Someone sits at this station with their knees under a sheet apron whose lower edge is thin. Give them something smooth to bump into first.

Take the underside of the frame rail as z = 0 and the middle of the knee room as x = 0. Two sleeves, 16 mm across and 19 long, stand under the rail at x ±400, with M6 threads in the rail above them. The apron's edge is 34 mm in front of the sleeves, at z −4. The console's 6 mm cables must pass between the part and the rail. A cabinet's face closes the knee room at x 526; at the other end the load port's side is at x −537, but there it reaches down only to z 0, so the part's end stays open.

Count on 300 N from a knee or a hand anywhere along it. It is seen and touched every day. 25 a year.

A round bar has no edge of its own to hurt a knee, and it needs little more than sawing. I take 25 mm 6061, polished, 1,045 long, which leaves 4 mm to the cabinet.

The sleeves need flat seats, so the bar has 20 mm flats at x ±400, 2 mm deep above and below. M6 screws come up through it with countersunk heads, flush with the lower flats. On the sleeves the bar hangs 17 mm under the rail, room enough for the cables. Its underside is 38 mm lower than the apron's edge, so a rising knee meets the bar first.

As drawn, the rims of the sawn ends and the 2 mm steps beside the lower flats are sharp, and can cut a hand or a knee. Before the bar is made, the rims must be rounded by 2 mm and the edges of those steps by 1 mm.

300 N in the middle of the 800 mm span gives 60 N m and 60,000 / 1,534 = 39 MPa. At an end, 122 mm past a sleeve, it gives 37 N m where flats and screw hole weaken the bar: about 47 MPa, still far below yield. The middle gives way by 2.4 mm.

The part in build123d (millimetres):

```python
"""Apron bar. Guards the knees from the apron's edge; the consoles' leads lie over it.

Drawn where it lies in the machine: the rail's underside is at z = 712, the middle of the knee room at x = 1035.5, and the sleeves are at y = -306.
"""

import itertools
import math
from typing import NamedTuple
from build123d import *

X, Y, Z = Vector(1, 0, 0), Vector(0, 1, 0), Vector(0, 0, 1)
CUT = Mode.SUBTRACT
PITCH = {2.5: 0.45, 3: 0.5, 4: 0.7, 5: 0.8, 6: 1, 8: 1.25, 10: 1.5}
CLEARANCE = {3: 3.4, 4: 4.5, 5: 5.5, 6: 6.6, 8: 9, 10: 11}
COUNTERBORE = {3: 6.5, 4: 8, 5: 10, 6: 11, 8: 15, 10: 18}
SCREW_NAMES = {"ISO4762": "Cap screw", "ISO7380": "Button screw", "ISO10642": "Countersunk screw", "ISO4026": "Set screw", "shoulder": "Shoulder screw"}
FORMING = {"TAPPING": "Tapping pan screw", "WOOD": "Tapping countersunk screw"}  # screws that form their thread in plastics
SUNK_HEAD = {"ISO10642": 1.12, "WOOD": 1}  # radius of a countersunk head, in diameters of its screw
PORT_Y = (2, 16)
HANDLER_Y = (PORT_Y[1], 650)
BASE_TUBE = 50
BASE_Y = (-322, HANDLER_Y[1])
APRON_FOOT = 708
SOFFIT_Z = APRON_FOOT + 4
APRON_BAR, APRON_BAR_X, APRON_BAR_Y, APRON_BAR_FLAT = 25, (513, 1558), -306, 2
BRACKET_Y = (-365, -341)


def pm(half, middle=0):
    """The two places that lie half to each side of the middle."""
    return (middle - half, middle + half)


def grid(*axes):
    return list(itertools.product(*[a if isinstance(a, (tuple, list)) else [a] for a in axes]))


def turn_by(place, way):
    """A direction of a module, as it lies in the product."""
    return (place * Pos(way)).position - place.position


def rect(us, vs, r=0):
    return [(us[0], vs[0], r), (us[1], vs[0], r), (us[1], vs[1], r), (us[0], vs[1], r)]


def outline(corners):
    """A face from corners (u, v) or (u, v, radius)."""
    spots, runs = [Vector(c[0], c[1]) for c in corners], []
    for k, corner in enumerate(corners):
        p, r = spots[k], corner[2] if len(corner) > 2 else 0
        a, b = (spots[k - 1] - p).normalized(), (spots[(k + 1) % len(spots)] - p).normalized()
        half = math.radians(a.get_angle(b)) / 2
        runs.append([p + a * (r / math.tan(half)), p + (a + b).normalized() * (r / math.sin(half) - r), p + b * (r / math.tan(half))] if r else [p])
    edges = []
    for run, following in zip(runs, runs[1:] + runs[:1]):
        if len(run) == 3:
            edges.append(Edge.make_three_point_arc(*run))
        if (run[-1] - following[0]).length > 1e-6:
            edges.append(Edge.make_line(run[-1], following[0]))
    return Face(Wire(edges))


def prism(axis, sketch, span, mode=Mode.ADD):
    """Extrudes a sketch, an outline or several outlines along an axis. They lie in (y, z) for X, (x, z) for Y and (x, y) for Z."""
    if isinstance(sketch, list):
        faces = [outline(corners) for corners in (sketch if isinstance(sketch[0], list) else [sketch])]
    else:
        faces = sketch.faces()
    place = Pos(axis * min(span)) * (Plane.YZ if axis == X else Plane.XZ if axis == Y else Plane.XY).location
    extrude([place * face for face in faces], amount=abs(span[1] - span[0]), dir=axis, mode=mode)


def rods(d, points, way, length, mode=Mode.ADD):
    add([Solid.make_cylinder(d / 2, length, Plane(origin=p, z_dir=way)) for p in points], mode=mode)


class Screws(NamedTuple):
    """Screws of one size. Each spot is a point on the face of the tapped piece, and the way in which the shank points."""

    standard: str
    d: int
    length: int
    grip: float  # from that face back to the head's seat
    sunk: float  # depth of the counterbore
    spots: list

    @property
    def name(self):
        if self.standard in FORMING:
            return f"{FORMING[self.standard]} {self.d}x{self.length}"
        return f"{SCREW_NAMES[self.standard]} M{self.d}x{self.length}"

    @property
    def depth(self):
        return self.length - self.grip + 3 * PITCH[self.d]

    def at(self, *places):
        return self._replace(spots=[((place * Pos(p)).position, turn_by(place, way)) for place in places for p, way in self.spots])

    def mirrored(self, axis):
        """These screws and their mirror image across the plane square to the axis."""
        return self._replace(spots=self.spots + [tuple(v - axis * (2 * v.dot(axis)) for v in spot) for spot in self.spots])


def cap(d, length, grip, way, points, sunk=0, standard="ISO4762"):
    return Screws(standard, d, length, grip, sunk, [(Vector(p), Vector(way)) for p in points])


def countersunk(d, length, grip, way, points):
    return cap(d, length, grip, way, points, 0, "ISO10642")


def clear(*patterns):
    """Clearance holes for these screws, with their counterbores or countersinks."""
    for s in patterns:
        seats = [Plane(origin=p - way * s.grip, z_dir=way) for p, way in s.spots]
        add([Solid.make_cylinder(CLEARANCE[s.d] / 2, s.grip + 1, at.offset(-0.5)) for at in seats], mode=CUT)
        if s.sunk:
            add([Solid.make_cylinder(COUNTERBORE[s.d] / 2, s.sunk, at.offset(-s.sunk)) for at in seats], mode=CUT)
        if rim := SUNK_HEAD.get(s.standard):
            add([Solid.make_cone(rim * s.d, s.d / 2, (rim - 0.5) * s.d, at) for at in seats], mode=CUT)


APRON_RAIL_Z = SOFFIT_Z + BASE_TUBE / 2
SPACER_LENGTH = BASE_Y[0] - BRACKET_Y[1]
APRON_BAR_SEATS = grid(pm(400, sum(APRON_BAR_X) / 2), APRON_BAR_Y, APRON_RAIL_Z - BASE_TUBE / 2 - SPACER_LENGTH)
APRON_BAR_SCREWS = countersunk(6, 50, SPACER_LENGTH + APRON_BAR - 2 * APRON_BAR_FLAT, Z, [(x, y, z + SPACER_LENGTH) for x, y, z in APRON_BAR_SEATS])

with BuildPart() as bar:
    (left, right), top = APRON_BAR_X, APRON_BAR_SEATS[0][2] + APRON_BAR_FLAT
    rods(APRON_BAR, [(left, APRON_BAR_Y, top - APRON_BAR / 2)], X, right - left)
    flats = [rect(pm(10, x), pm(APRON_BAR_FLAT, z)) for x, _, _ in APRON_BAR_SEATS for z in (top - APRON_BAR, top)]
    prism(Y, flats, pm(APRON_BAR, APRON_BAR_Y), CUT)
    clear(APRON_BAR_SCREWS)

result = bar.part
```
